An explosion-protected motor must carry its ratings and approval marking legibly for life, in paint and solvent plants where it is hosed down and its surface may approach 135 °C. The plate for this lies on a flat seat, 68 mm long, milled across the tips of three parallel cooling fins at 11 mm pitch; two grooved pins of 2 mm with 3.6 mm heads enter one of the outer fins, 59 mm apart and centred on the seat's length. We need 5,000 plates a year.

Marking that has to outlast solvents, water and heat calls for bare metal, so the plate is 1 mm stainless 304, which needs no paint. The ratings and approval marking are engraved in it, about 0.1 mm deep, after blanking and before it is fitted, because printed ink could wash off with solvent. The program draws the plate before engraving. A compound die pierces and blanks it in one stroke, which keeps the holes true to the outline.

It measures 44 x 66 mm, 2 mm shorter than the seat. The pins measure about 2.15 mm over their raised grooves, so 2.2 mm holes would leave only 0.05 mm to spare, too little for two holes that must both meet their pins. They are pierced at 2.4 mm, which leaves 0.25 mm, and the pins' heads still cover them. At 59 mm apart they leave 2.3 mm of metal to the short edges, over twice the sheet's thickness, so the edge doesn't bulge in piercing.

Both pins stand in an outer fin, so the holes lie 6 mm off the plate's centreline. The wider side reaches 28 mm from them and rests on the other two fins, the farther of which is 22 mm away. The narrower side, 16 mm from holes to edge, overhangs. Corners are rounded 1 mm so that they don't catch hands or cloths.

CAD program (CadQuery, mm):

```python
"""Rating plate."""

import cadquery as cq

FIN_PITCH = 11
PLATE, PLATE_AT, RIVET_SPAN, RIVET = (44, 66, 1), (-5, 55, 8), 59, (2, 6)
RIVETS = [(-FIN_PITCH, PLATE_AT[1], PLATE_AT[2] + s * RIVET_SPAN / 2) for s in (1, -1)]
PLATE_HOLES = [(x - PLATE_AT[0], PLATE_AT[2] - z) for x, _, z in RIVETS]

plate = (  # as blanked; the ratings and approval marking are engraved afterwards
    cq.Workplane("XY")
    .box(*PLATE, centered=(True, True, False))
    .edges("|Z")
    .fillet(1)
    .faces(">Z")
    .workplane(origin=(0, 0, 0))
    .pushPoints(PLATE_HOLES)
    .hole(RIVET[0] + 0.4)  # the pins measure about 0.15 over size across their grooves
)

result = plate
```
